On top of a cat toy's body, this piece holds a wand that the owner pulls out and changes by hand, yet it must stand a 15 N tug from a cat. Its datum is a flat on the body, 15 mm wide, whose 1.6 mm wall has a notch 7 mm wide with a round end of 4.1 mm radius, open at one side, so the piece goes in sideways and a second shell then closes the opening. The wand's soft plug has a 4 mm shank, a 4.4 mm band under its collar and, 8.8 mm below the collar, a 4.6 mm bead that must snap out at the far end; the collar adds 2 mm on top, and all of it has to stay within 9.3 mm above the flat, so that the wheels still touch first if the toy rolls over. We need 60,000 a year.

Pull and side load both end in the thin shell, so the piece grips the wall from both faces. It is an ABS injection moulding with a wide cap above and two lugs below.

- **Cap:** 15 mm across and 5.8 mm high. With the collar that makes 7.8 mm, inside the 9.3 allowed. It is hollow with 1.5 mm walls, to avoid sink marks, except over each lug. There the lug bars the mould's core, and a solid rib 3 mm thick remains, twice the wall, so the cap will probably show a slight sink mark on those two sides; a matt texture makes it less visible.
- **Lugs:** they span 10.6 mm, wider than the notch, and leave 1.7 mm for the 1.6 mm wall. Each needs a slide in the mould, which is the price of having no screw.
- **Neck:** two flats, 6.7 mm apart, stop it turning. A crush rib on each holds it until the body is shut.
- **Bore:** 8.8 mm long, from 4.2 mm at the mouth to 4.0 at the end, with a lead-in. The band is squeezed at the top, and the bead springs out below the end.

The part in CadQuery (millimetres):

```python
"""Wand socket. Its origin lies on the shell's facet; the shell's wall lies between its cap and its two lugs."""

import math

import cadquery as cq

DRAFT = 1.0
RIB_DRAFT = 0.6
PLAY = 0.1  # a side, round what a pocket locates
CRUSH, CRUSH_R = 0.1, 0.3  # by this a crush rib is flattened, and its radius
LEAD_IN = 0.3
ROOT_R = 0.5  # where a rib or boss meets its wall
WALL = 1.6
LIP_GAP = 0.1
CAP_D, CAP_SIDE_D, CAP_SIDE_H, CAP_TOP_D, CAP_H = 15, 13.4, 3.5, 6, 5.8
CAP_WALL, NECK_D, NECK_FLATS, SOCKET_BORE, SOCKET_MOUTH = 1.5, 8, 6.8, 4, 4.2
LUG_SPAN, LUG_W, LUG_T = 10.6, 3, 1.3
SOCKET_LOW = -WALL - LIP_GAP - LUG_T


def turned(points):
    """A solid about Z from its outline of (radius, height)."""
    return cq.Workplane("XZ").polyline(points).close().revolve(360, (0, 0, 0), (0, 1, 0))


def socket_hollow():
    """The inside of the socket's cap, to the middle of its wall."""
    skin = CAP_WALL / 2
    return turned([(0, 0), (CAP_D / 2 - skin, 0), (CAP_SIDE_D / 2 - skin, CAP_SIDE_H - 0.4), (CAP_TOP_D / 2, CAP_H - skin), (0, CAP_H - skin)])


def neck_section(grow):
    """The neck's round with two flats, larger by grow a side."""
    return cq.Sketch().circle(NECK_D / 2 - PLAY + grow).rect(NECK_FLATS - PLAY + 2 * grow, NECK_D + 2 * grow, mode="i")


cap, side, top = CAP_D / 2, CAP_SIDE_D / 2, CAP_TOP_D / 2
outline = (
    cq.Sketch()
    .polygon([(cap, 0), (side, CAP_SIDE_H), (top, CAP_H), (0, CAP_H), (0, CAP_H - CAP_WALL), (top - 0.4, CAP_H - CAP_WALL),
              (side - CAP_WALL + 0.2, CAP_SIDE_H - 1), (cap - CAP_WALL, 0), (cap, 0)])
    .vertices(cq.selectors.NearestToPointSelector((side, CAP_SIDE_H, 0)))
    .fillet(CAP_WALL)
    .reset()
    .vertices(cq.selectors.NearestToPointSelector((side - CAP_WALL + 0.2, CAP_SIDE_H - 1, 0)))
    .fillet(ROOT_R)
    .reset()
)
socket = cq.Workplane("XZ").placeSketch(outline).revolve(360, (0, 0, 0), (0, 1, 0))

# Neck with two flats, a rib over each lug, and the lugs
low = cq.Workplane("XY", origin=(0, 0, SOCKET_LOW))
neck_h = CAP_SIDE_H + 0.8 - SOCKET_LOW
neck = low.placeSketch(
    neck_section(0),
    neck_section(neck_h * math.tan(math.radians(RIB_DRAFT))).moved(cq.Location((0, 0, neck_h))),
).loft()
rib_foot = LUG_W / 2 - CAP_H * math.tan(math.radians(DRAFT))
ribs = (
    cq.Workplane("YZ")
    .polyline([(-rib_foot, 0), (rib_foot, 0), (LUG_W / 2, CAP_H), (-LUG_W / 2, CAP_H)])
    .close()
    .extrude(cap, both=True)
    .intersect(socket_hollow())
)
lugs = low.box(LUG_SPAN, LUG_W, LUG_T, centered=(True, True, False))
# A crush rib on each flat holds it in the notch until the shells are shut
crush_ribs = (
    low.rarray(NECK_FLATS + 2 * (PLAY + CRUSH - CRUSH_R) + 0.1, 1, 2, 1)
    .circle(CRUSH_R)
    .extrude(-SOCKET_LOW)
)
socket = socket.union(neck).union(ribs).union(lugs).union(crush_ribs)

bore = turned([(0, SOCKET_LOW), (SOCKET_BORE / 2, SOCKET_LOW), (SOCKET_MOUTH / 2, CAP_H), (0, CAP_H)])
lead_in = turned([(0, CAP_H - 2 * LEAD_IN), (SOCKET_BORE / 2, CAP_H - 2 * LEAD_IN), (SOCKET_MOUTH / 2 + LEAD_IN, CAP_H), (0, CAP_H)])

result = socket.cut(bore).cut(lead_in)
```
